- Purpose: keep the grease of a strain-wave gear from reaching an encoder further out in the same joint.
- Datum: the flat face of the web that holds the gear's cup, and the cup's axis.
- Cup: 82 mm across; its wall flexes as it turns and needs 0.8 mm of free room all round.
- Web: turns against this part at up to 5°/s; no rubbing allowed.
- Circular spline: front face 25 mm above the web, 110 mm outside. Twelve M5 screws, with 8.5 mm heads, pass through it on a 100 mm circle, at 15°, 45° and so on. They carry the gear's 372 Nm and may hold this part too.
- Temperature: -30 to +70 °C.
- Six a year.

The spline's own screws can hold the shield, so it needs no fastening of its own. It is a thin collar turned from 6061: a 1.5 mm flange of 110 mm under the twelve M5 heads, and a sleeve that runs down round the cup.

The sleeve is 84.4 mm inside, which leaves the cup 1.2 mm to flex in if the two are concentric. Its wall of 1.2 mm brings the outside to 86.8 mm and clears the screw heads by 2.35 mm. It stops 0.25 mm short of the web. That gap holds grease back without touching, with an anti-creep film on both its faces to stop the oil, and aluminium's growth over a length of 25 mm is far too small to close it.

Only the screws place the shield, and their 5.5 mm holes let it sit 0.25 mm off centre. That still leaves the cup at least 0.95 mm, and the screw heads 2.1 mm. A bore of 84 mm would leave 0.75 mm on one side, and miss the cup's free room by 0.05 mm.

The flange is kept thin because it takes up screw length. Twelve 5.5 mm holes and the film on the sleeve's end are the only work after turning.

CAD program (build123d, mm):

```python
"""Large gear shield. Goes under the circular spline's screws and down round the cup to a gap seal on the web: it parts the gear's grease from the output encoder.
Heights count from the joint's output face, which lies 11 below the web's flat face."""

import math
from dataclasses import dataclass
from build123d import *

CLEAR = {2: 2.4, 2.5: 2.9, 3: 3.4, 4: 4.5, 5: 5.5, 8: 9, 12: 13.5}
JOINT_PLAY = 0.05
SEAL_GAP = 0.25  # of the gap seals round the gear's grease and the brake's dust; their faces carry an anti-creep film
LUG_RIM = 3.5
BEARING_FROM = 20
WEB_TOP = 11
CUP_FROM = 8
HUB_SKIN = 2
HOUSING_SKIN = 3
STUD_SKIN = 4
SHIELD_FLANGE, SHIELD_WALL, SHIELD_ROOM = 1.5, 1.2, 1.2  # the grease shield, and the room that it leaves the cup to flex in, of which its screw holes' play can take 0.25
HUB_WALL = 7
MOTOR_FLANGE = 3.5
LEDGE = 6
OUTPUT_BEARING_WIDTH = 8
INPUT_BEARING_WIDTH = 7
INPUT_SPACER = 6
WINDING = 6.5
THIN_WALL = 3
BRAKE_LENGTH, CARRIER_THICK, ENCODER_THICK, STANDOFF = 16, 2, 3, 8
SPLINE_SCREWS = 12


@dataclass(frozen=True)
class Size:
    """One of the two joint sizes with its elbow. All round sizes are radii."""
    name: str
    band: float  # the bare housing
    lugs: int
    length: float  # between the two flange faces
    leg: float  # elbow: flange face to the crossing of the axes
    hub: float  # output bearings' bore
    bearing: float  # output bearings' outside
    gear: float  # circular spline
    cup: float  # flexible cup
    cup_length: float
    spline_width: float
    cup_bolts: float
    gear_screw: int  # screws and dowels of cup and circular spline
    clamp_screws: int  # how many
    motor_screws: int  # how many
    journal: float  # input bearings' bore
    seat: float  # wave generator's and brake's seat
    bore: float  # input shaft
    tube: float  # cable tube
    stator: float
    rotor_bore: float
    stack: float
    lid_seat: float  # elbow: slanted face from the crossing of the axes
    lid: tuple  # half length, half width, end radius
    cap: float  # blanket over the lid
    pad: float  # hold-down pad, from each axis
    walls: tuple  # elbow: all round, under the pad and under the lid's seat
    terraces: tuple  # steps of the elbow's cavity, as parts of its radius
    corner: float  # that the T-slot cutter leaves in the elbow's cavity
    scalloped: bool  # the elbow's rims, where their weight tells on J2

    flange = property(lambda s: s.band + 11)
    bolts = property(lambda s: s.band + 5.5)
    gusset = property(lambda s: LUG_RIM + s.flange - s.band)
    pilot = property(lambda s: s.band - 3)
    spigot = property(lambda s: s.pilot - JOINT_PLAY)
    half_pitch = property(lambda s: 180 / s.lugs)
    output_bearing = property(lambda s: (s.hub, s.bearing, OUTPUT_BEARING_WIDTH))
    input_bearing = property(lambda s: (s.journal, s.journal_outside, INPUT_BEARING_WIDTH))
    bearing_to = property(lambda s: s.length - 21)
    spacer = property(lambda s: s.bearing_to - BEARING_FROM - 2 * OUTPUT_BEARING_WIDTH)
    clamp_bolts = property(lambda s: s.hub - HUB_WALL / 2)
    track = property(lambda s: (s.hub - 18, s.hub - HUB_WALL))
    motor_flange = property(lambda s: s.bearing - 1)
    motor_bolts = property(lambda s: s.bearing - 7)
    spline_bolts = property(lambda s: s.gear - 5)
    gear_to = property(lambda s: CUP_FROM + s.cup_length)
    gear_from = property(lambda s: s.gear_to - s.spline_width)
    journal_outside = property(lambda s: s.journal + 6)
    journal_from = property(lambda s: s.gear_to + 8)
    journal_to = property(lambda s: s.journal_from + 2 * INPUT_BEARING_WIDTH + INPUT_SPACER)
    stack_from = property(lambda s: s.journal_to + 4 + WINDING)
    motor_to = property(lambda s: s.stack_from + s.stack + WINDING + 2)
    motor = property(lambda s: s.stator + 8.5)
    waist = property(lambda s: s.stator + THIN_WALL)
    hub_relief = property(lambda s: (s.hub - HUB_SKIN, (WEB_TOP + 1, s.bearing_to - 8.5)))
    seat_relief = property(lambda s: (s.band - STUD_SKIN, (BEARING_FROM + OUTPUT_BEARING_WIDTH + 1, s.bearing_to - OUTPUT_BEARING_WIDTH - 1)))
    ledge_relief = property(lambda s: (s.band - HOUSING_SKIN, (s.bearing_to + 3, s.length - MOTOR_FLANGE - LEDGE)))
    ledge = property(lambda s: s.motor_bolts - 4.5)
    cup_boss = property(lambda s: s.cup_bolts + 6)
    collar = property(lambda s: s.journal + 2)
    rotor_relief = property(lambda s: (s.rotor_bore - THIN_WALL, (s.stack_from - 1, s.stack_from + s.stack - 2)))
    brake_bolts = property(lambda s: s.stator + 4)
    thread = property(lambda s: s.seat - 1.5)
    carrier_at = property(lambda s: s.motor_to + BRAKE_LENGTH)
    encoder_at = property(lambda s: s.carrier_at + CARRIER_THICK)
    board_at = property(lambda s: s.encoder_at + ENCODER_THICK + STANDOFF)
    tube_to = property(lambda s: s.board_at - 2)
    dart = property(lambda s: round(s.cap / math.sqrt(2)) - BLANKET_BULGE)


LARGE = Size("Large", band=100, lugs=18, length=84, leg=115, hub=85, bearing=93,
             gear=55, cup=41, cup_length=44, spline_width=16, cup_bolts=25, gear_screw=5, clamp_screws=12, motor_screws=12,
             journal=20, seat=19, bore=15.5, tube=14, stator=42.5, rotor_bore=26, stack=23,
             lid_seat=20, lid=(136, 105, 76), cap=45, pad=28, walls=(4, 9, 11), terraces=(0.62, 0.22), corner=32, scalloped=False)
BLANKET_BULGE = 5


def polar(r, angle):
    return r * math.cos(math.radians(angle)), r * math.sin(math.radians(angle))


def chamfered(points):
    """The corners of an outline; a third number breaks that corner."""
    out = []
    for before, point, after in zip(points[-1:] + points, points, points[1:] + points[:1]):
        here = Vector(*point[:2])
        legs = [here + (Vector(*p[:2]) - here).normalized() * point[2] for p in (before, after)] if len(point) == 3 else [here]
        out += [(p.X, p.Y) for p in legs]
    return out


def anticlockwise(points):
    area = sum(a[0] * b[1] - b[0] * a[1] for a, b in zip(points, points[1:] + points[:1]))
    return points if area > 0 else points[::-1]


def section(profile):
    """Half of a turned piece, from (radius, height) corners."""
    with BuildSketch(Plane.XZ) as sketch:
        Polygon(*anticlockwise(chamfered(profile)), align=None)
    return sketch.sketch


def drilled(d, depth):
    Cylinder(d / 2, depth, align=(Align.CENTER, Align.CENTER, Align.MAX), mode=Mode.SUBTRACT)


def down(z):
    return Pos(0, 0, z) * Rot(180, 0, 0)


def circle_of(r, count, start, face):
    """Places on a bolt circle; face gives their height and way up, as down(z) does."""
    return [Pos(*polar(r, start + 360 * k / count)) * face for k in range(count)]


def spline_seats(s, z):
    return circle_of(s.spline_bolts, SPLINE_SCREWS, 180 / SPLINE_SCREWS, down(z))


def gear_shield_profile(s):
    inside, foot, flange = s.cup + SHIELD_ROOM, WEB_TOP + SEAL_GAP, s.gear_from - SHIELD_FLANGE
    return [(inside, foot), (inside + SHIELD_WALL, foot), (inside + SHIELD_WALL, flange), (s.gear, flange, 0.3), (s.gear, s.gear_from, 0.3), (inside, s.gear_from, 0.3)]


s = LARGE

with BuildPart() as shield:
    revolve(section(gear_shield_profile(s)), Axis.Z)
    with Locations(spline_seats(s, s.gear_from - SHIELD_FLANGE)):
        drilled(CLEAR[s.gear_screw], SHIELD_FLANGE)

result = shield.part
```
